Housing for a snare release, 3,000 a year. Datum: centre of its back face; x across, y toward the snare head, z outward.

- Base behind: 35.2 mm spigot, 1.5 high, with a notch of 3.2 mm radius round each of two M3 screws at x −13.5, y ±8.5.
- Lever, 10 x 2.5 mm: pivots at (−3, 2.5), back at z 4.2, swings from −64 to +41 degrees off x. This part stops it at both ends. Its cam reaches z 10.3.
- Slider, 11.9 mm: runs along y at z 22. Its 14.8 mm head ends at y 11.5, rising 10 mm on release; a 14.5 mm spring beneath it is squeezed to 7 mm, ending at y 1. Through a holder on its upper end, the snares pull it with 73 N along y and 32 N back toward the drum, at y 37, z 10.
- Pin, 7 mm, from slider to cam: travels y −13.5 to −3 and keeps the slider from turning. The cam pushes it along y with 145 N at z 9.
- A 1.5 mm pin enters the slider's head from behind at (−4.45, 9.75).
- Below, a knob rises to y −19.5.

It's handled and on show.

The shape is a shallow round case for the lever and cam with a barrel across its front for the slider. Zinc die casting makes both in one piece, with a slide for the bore, which is then reamed to 12 mm.

The cam pushes 13 mm off the slider's axis, so 145 N tips the slider with 1.9 N m; the snares' pull adds 0.9 N m about the bore's lower end. The 12 mm bore is 19.7 mm long, which keeps the reaction near 140 N at its upper end and 110 N at its lower. Beyond it the bore opens to 15.2 mm for the spring and the slider's head. The barrel ends at y −18, clear of the knob.

The case is 39 mm across with 1.8 mm walls and fits over the spigot. Its two tapped bosses share one side, since the lever sweeps the other; the spigot takes the side load. The ends of the lever's opening are its stops. A slot 7 mm wide at the slider's axis guides the pin, and a 2 mm hole from behind lets the small pin in. The slot ends at about y 0.7, so a spring's seat at y 1 would leave only 0.3 mm of metal between them, too thin to cast soundly where the slider bears. The seat is therefore at y 1.7, which leaves 1 mm. It squeezes the spring to 6.3 mm, and to 5.8 mm with the pin at its lowest; the coils close up at about 4.5 mm. The spring's designer is asked to allow for 6.3 mm in place of 7 mm.

The model, in CadQuery:

```python
"""Body."""

from math import cos, radians, sin, tan
import cadquery as cq

DRAFT = 1
CASE_TAP = (3, 0.5, 8, 9.5)
CASE_R = 19.5
CASE_H = 12.2
CASE_WALL = 1.8
CASE_SCREWS = [(-13.5, 8.5), (-13.5, -8.5)]
BOSS_R = 3.1
AXIS_Z, NOSE_W, NOSE_TOP, NOSE_BOTTOM = 22, 20, 11.5, -18
SLIDER_D = 12
SLIDER_TOP = 11.5
SLIDER_HEAD_H = 3.5
SEAT_Y = 1.7  # leaves 1 mm of metal between the spring's seat and the pin's slot
SEAT_D = 15.2
PIN_Y = -13
PIN_D = 7
LIFT = 10
OVERRUN = 0.5
PIVOT = cq.Vector(-3, 2.5)  # beside the pin's line, so that the cam pushes it at 35 degrees at most
SWING = 105
LEVER_ON = 26
LEVER_Z = 4.2
LEVER_T = 2.5
LEVER_W = 10
STOP_X = -4.45
STOP_D = 1.5
STOP_Y = SLIDER_TOP - SLIDER_HEAD_H / 2
OPENING_Z = LEVER_Z + LEVER_T + 0.5


def spoke(radius, angle):
    return cq.Vector(radius * cos(radians(angle)), radius * sin(radians(angle)))


def turned(*points):
    return cq.Workplane("XZ").polyline(points).close().revolve(360, (0, 0, 0), (0, 1, 0))


def tapped(d, pitch, thread, depth):
    """A blind tapped hole along +z, with the drill's point."""
    core = (d - pitch) / 2
    return turned((0, 0), (d / 2, 0), (d / 2, thread), (core, thread), (core, depth), (0, depth + 0.6 * core))


def body_core():
    """The spring's seat and the slider's bore as cast."""
    bore, seat = SLIDER_D / 2, SEAT_D / 2
    core = turned((0, NOSE_BOTTOM - 1), (bore - 0.65, NOSE_BOTTOM - 1), (bore - 0.3, SEAT_Y), (seat, SEAT_Y),
                  (seat + 0.35, NOSE_TOP + 1), (0, NOSE_TOP + 1))
    return core.rotate((0, 0, 0), (1, 0, 0), -90).translate((0, 0, AXIS_Z))


def lever_opening():
    """Its ends are the lever's stops."""
    on, off = LEVER_ON - 90, LEVER_ON - 90 + SWING
    corners = [
        *[spoke(r, on) + spoke(LEVER_W / 2, on - 90) for r in (10, 30)],
        spoke(40, (on + off) / 2),
        *[spoke(r, off) + spoke(LEVER_W / 2, off + 90) for r in (30, 10)],
    ]
    outline = cq.Wire.makePolygon([PIVOT + corner for corner in corners], close=True)
    foot = outline.offset2D(OPENING_Z * tan(radians(DRAFT)), "intersection")[0]
    top = outline.moved(cq.Location((0, 0, OPENING_Z)))
    return cq.Workplane(obj=cq.Solid.makeLoft([foot, top]))


def body_nose():
    room = CASE_H - CASE_WALL
    start, end = spoke(NOSE_W / 2, 2), spoke(NOSE_W / 2, 178)
    nose = (
        cq.Workplane("XZ", origin=(0, NOSE_TOP + 1, 0))
        .moveTo(start.x, AXIS_Z + start.y)
        .threePointArc((0, AXIS_Z + NOSE_W / 2), (end.x, AXIS_Z + end.y))
        .lineTo(-NOSE_W / 2 - 0.5, 0)
        .lineTo(NOSE_W / 2 + 0.5, 0)
        .close()
        .extrude(NOSE_TOP - NOSE_BOTTOM + 2)
    )
    width, length, height = 2 * NOSE_W, NOSE_TOP - NOSE_BOTTOM - 0.4, NOSE_W + AXIS_Z
    growth = 2 * height * tan(radians(DRAFT))
    ends = (
        cq.Workplane("XY", origin=(0, (NOSE_TOP + NOSE_BOTTOM) / 2, AXIS_Z + NOSE_W / 2))
        .rect(width, length)
        .workplane(offset=-height)
        .rect(width + growth, length + growth)
        .loft()
    )
    nose = nose.intersect(ends)
    for face, radius in (("<Y", 3.2), (">Y", 1)):
        nose = nose.faces(face).edges().filter(lambda e: e.Center().z > room).fillet(radius)
    return nose


def body_casting():
    room = CASE_H - CASE_WALL
    case = turned((0, 0), (CASE_R, 0), (CASE_R - 0.25, CASE_H), (0, CASE_H)).edges(">Z").fillet(2.5)
    floor = cq.Sketch().circle(CASE_R - CASE_WALL).push(CASE_SCREWS).circle(BOSS_R, mode="s").clean()
    inside = cq.Workplane("XY").placeSketch(floor).extrude(room, taper=2)

    slot_l, slot_h = LIFT + OVERRUN + PIN_D, AXIS_Z - room
    growth = 2 * slot_h * tan(radians(1.5))
    pin_slot = (
        cq.Workplane("XY", origin=(0, PIN_Y + (LIFT - OVERRUN) / 2, AXIS_Z))
        .slot2D(slot_l, PIN_D, 90)
        .workplane(offset=-slot_h)
        .slot2D(slot_l + growth, PIN_D + growth, 90)
        .loft()
    )
    return case.union(body_nose()).cut(inside).cut(lever_opening()).cut(pin_slot).cut(body_core())


body = body_casting()
body = body.cut(cq.Workplane("XZ", origin=(0, 0, AXIS_Z)).circle(SLIDER_D / 2).extrude(CASE_R, both=True))
for x, y in CASE_SCREWS:
    body = body.cut(tapped(*CASE_TAP).translate((x, y, 0)))
# the stop pin's way in
body = body.cut(cq.Workplane("XY").center(STOP_X, STOP_Y).circle(STOP_D / 2 + 0.25).extrude(AXIS_Z))

result = body
```
